This hollow shaft turns a robot's forearm. All x are along its axis.

- Bearing inner ring: bore 80, x 190 to 212. The forearm's 80 mm socket, 5 mm deep, follows. Ten M5 screws on a 97 mm circle, the first at 0°, clamp shaft, ring and forearm; they go in from behind, through ten 9.5 mm holes in the loose half wheel, before the seal.
- Pinion: module 1, 36 teeth, 78 mm off axis, x 128 to 152. Peak torque on the shaft 80 N m.
- No play: a loose half wheel, bore 80, x 131 to 137, is sprung against the shaft's own teeth by five springs, 7 × 14 mm, at 48.5 mm radius, 18° + 72° steps. A 6 mm dowel at 54° limits it; a snap ring holds it from behind.
- Seal, bore 80, at x 113 to 123.
- Inside: a fixed 50 mm sleeve, 10 mm of free gap for wires, and a 1.5 mm liner.
- Grease outside, wires inside; 400 a year.

The inside comes first: 25 + 10 + 1.5 mm asks for a radius of 36.5, and I bore 37. With 80 mm seats outside, that leaves 3 mm of wall at both ends, and 2 mm under the snap ring's groove. Making shaft and wheel one piece of 42CrMo4, turned from hollow bar, saves a joint that has no room.

The 120 teeth are 14 mm wide. In front of them the body is waisted to 82 mm, which gives the screw heads their place against a 10 mm flange. Ten 9.5 mm holes through the wheel let the 8.5 mm heads and the key pass. At 6 kN each and a friction of 0.15, the screws hold 436 N m against 80. The waist's 4 mm wall sees only about 2 MPa in torsion.

The front spigot runs through the bearing into the forearm and centres both. Spring pockets lie between the key holes, and the dowel's hole is reamed. Teeth and seal track are induction hardened; the track and the bearing seat are ground.

The model, in CadQuery:

```python
"""J4 gear shaft, drawn about z: z here is the brief's x, and angles count from this program's +x."""

import math
import cadquery as cq

LEAD_IN = 0.5
FIT = 0.04  # comes off a spigot or shaft that slides into its bore
PILOT_FIT = 0.02  # comes off a pilot that centres a motor, reducer, bearing or tool in its H7 seat


def polar(r, angle):
    return r * math.cos(math.radians(angle)), r * math.sin(math.radians(angle))


def level(z):
    return cq.Workplane("XY", origin=(0, 0, z))


J4_BEARING_X = 190
J4_BEARING_W = 22
J4_BEARING_BORE = 80
J4_INNER_PCD = 97
BULKHEAD_X = 112
J4_REAR_SEAL = (80, 110, 10)
ROOT_X = J4_BEARING_X + J4_BEARING_W
J4_FLANGE_X, J4_SHAFT_END, J4_STUB_R = J4_BEARING_X - 10, ROOT_X + 4, (J4_REAR_SEAL[0] - FIT) / 2
J4_BORE_R = 37
J4_PILOT_R = (J4_BEARING_BORE - PILOT_FIT) / 2
J4_SHAFT_START = BULKHEAD_X - 1

# Involute spur teeth of 20 degrees, between two levels.
MODULE, TEETH = 1, 120
WHEEL_START, WHEEL_END = 137, 151
SCISSOR_START = 131
BACKLASH = 0.04
PITCH_R = MODULE * TEETH / 2
TIP_R = PITCH_R + MODULE
ROOT_R = TIP_R - 2.25 * MODULE

SPRING_D = 7
SPRING_L = 14
SPRING_SLACK = 0.4
SPRING_R, SPRING_ANGLES = 48.5, range(18, 360, 72)


def half_gap(radius):
    """Half the angle of the gap between two teeth at that radius."""
    pressure = math.radians(20)
    base = PITCH_R * math.cos(pressure)
    thickness = MODULE * math.pi / 2 - BACKLASH
    roll = math.acos(min(base / radius, 1))
    return 180 / TEETH - math.degrees(thickness / (2 * PITCH_R) + math.tan(pressure) - pressure - math.tan(roll) + roll)


# The blank, with its waist and snap ring groove
shaft = (
    cq.Workplane("XZ")
    .polyline([
        (J4_BORE_R, J4_SHAFT_START + LEAD_IN),
        (J4_BORE_R + LEAD_IN, J4_SHAFT_START),
        (J4_STUB_R - 1, J4_SHAFT_START),
        (J4_STUB_R, J4_SHAFT_START + 1),
        (J4_STUB_R, SCISSOR_START - 2.1),
        (39, SCISSOR_START - 2.1),
        (39, SCISSOR_START),
        (J4_STUB_R, SCISSOR_START),
        (J4_STUB_R, WHEEL_START),
        (TIP_R, WHEEL_START),
        (TIP_R, WHEEL_END),
        (41, WHEEL_END),
        (41, J4_FLANGE_X),
        (55, J4_FLANGE_X),
        (55, J4_BEARING_X),
        (J4_PILOT_R, J4_BEARING_X),
        (J4_PILOT_R, J4_SHAFT_END - LEAD_IN),
        (J4_PILOT_R - LEAD_IN, J4_SHAFT_END),
        (J4_BORE_R + LEAD_IN, J4_SHAFT_END),
        (J4_BORE_R, J4_SHAFT_END - LEAD_IN),
    ])
    .close()
    .revolve(360, (0, 0, 0), (0, 1, 0))
)

# Clearance holes for the M5 screws, and the key holes through the wheel
screw_holes = level(J4_FLANGE_X).polarArray(J4_INNER_PCD / 2, 0, 360, 10).circle(5.5 / 2).extrude(J4_BEARING_X - J4_FLANGE_X)
key_holes = level(WHEEL_START).polarArray(J4_INNER_PCD / 2, 0, 360, 10).circle(9.5 / 2).extrude(WHEEL_END - WHEEL_START)
shaft = shaft.cut(screw_holes).cut(key_holes)

# Spring pockets
pocket = (
    level(WHEEL_START)
    .center(SPRING_R, SPRING_SLACK / 2)
    .rect(2 * 6.7, SPRING_L + SPRING_SLACK)
    .extrude(SPRING_D / 2 + 0.1)
    .edges("|Z")
    .fillet(3.2)
)
for angle in SPRING_ANGLES:
    shaft = shaft.cut(pocket.rotate((0, 0, 0), (0, 0, 1), angle))

# Scissor dowel: drilled 5.8, then reamed for a press fit
dowel_spot = polar(SPRING_R, 54)
shaft = shaft.cut(level(WHEEL_START).moveTo(*dowel_spot).circle(5.8 / 2).extrude(8))
shaft = shaft.cut(level(WHEEL_START).moveTo(*dowel_spot).circle(5.98 / 2).extrude(7))

# The gaps between the teeth; a tooth stands on +x
radii = [ROOT_R + (TIP_R + 0.05 - ROOT_R) * k / 5 for k in range(6)]
left, right = ([polar(r, 180 / TEETH + side * half_gap(r)) for r in radii] for side in (1, -1))
apex = polar(TIP_R + MODULE / 2, 180 / TEETH)
gap = (
    level(WHEEL_START)
    .moveTo(*left[0])
    .spline(left[1:], includeCurrent=True)
    .lineTo(*apex)
    .lineTo(*right[-1])
    .spline(right[-2::-1], includeCurrent=True)
    .close()
    .extrude(WHEEL_END - WHEEL_START)
    .val()
)
gaps = cq.Compound.makeCompound(
    [gap.rotate(cq.Vector(0, 0, 0), cq.Vector(0, 0, 1), 360 * k / TEETH) for k in range(TEETH)]
)
shaft = shaft.cut(cq.Workplane(obj=gaps))

result = shaft
```
